- Job: beside each outer limb of a dry transformer's five-limb core, hold up the upper yoke. The core hangs unclamped on three coil formers and these two props.
- Below: two steel clamp legs, each 5 mm thick, outer faces 320 mm apart, covered by a 3 mm insulating board.
- Above: the yoke's flat underside, also with a 3 mm board. Between the boards are 581 mm, the same as at the formers.
- Beside: the outer limb's face. A 3 mm insulating barrier is slid in later, 2 mm off that face. The core window's corner has a 6 mm radius. The cast 10 kV coil stands 52 mm from that face; keep at least 35 mm of air to it.
- Load: two outer loops weigh about 380 kg, and half rests on the prop. That is 1.9 kN, or 3.7 kN in a lifting snatch.
- The core must stay insulated from the frame.
- Air at 40 °C, dust and damp.
- 300 a year.

The prop is a column that must also insulate, so it is a plain glass-epoxy board, sawn to size. At 300 a year no tooling is needed.

It is 581 mm high, like the formers, so that the yoke rests on all of them. Its 322 mm width reaches across both clamp legs.

Buckling decides the thickness. With E = 18 GPa and hinged ends, 10 mm gives π² x 18,000 x (322 x 10³/12)/581² = 14 kN, against 3.7 kN in a snatch. A 5 mm board would buckle at an eighth of that, 1.8 kN, which is less than the standing load.

The board meets each leg over only 10 x 5 mm. In a snatch that gives 3,700/100 = 37 MPa, which the laminate bears.

Standing 6 mm off the limb, it clears the window's round corner and, by 1 mm, the barrier. It leaves 52 - 6 - 10 = 36 mm to the coil.

The model, in CadQuery:

```python
"""Yoke prop. Stands over the lower clamp's legs beside an outer limb, as high as a former: the outer loops hang on it and on the former.
Drawn lying flat on z = 0: its height runs along y."""

import cadquery as cq

BASE_H = 48
FOOT_T = 30
FRAME_Z0 = BASE_H + FOOT_T
LOWER_H = 162
SHELF_Z = FRAME_Z0 + LOWER_H
LAP_PLAY = 2  # the core hangs unclamped on formers and yoke props: so much is free between its taped lower yoke and the board above
LIMB_Y = 150
TAPE_T = 1
WINDOW_Z0, WINDOW_H = SHELF_Z - LAP_PLAY - TAPE_T, 590
WINDOW_Z1 = WINDOW_Z0 + WINDOW_H
BOARD_T = 3
PROP_T = 10
FORMER = (6, 11)
FORMER_H = WINDOW_Z1 - SHELF_Z - 2 * BOARD_T
BOARD_Y = LIMB_Y + FORMER[1]
length = 2 * BOARD_Y
width = FORMER_H
thick = PROP_T

result = cq.Workplane("XY").rect(length, width).extrude(thick)
```
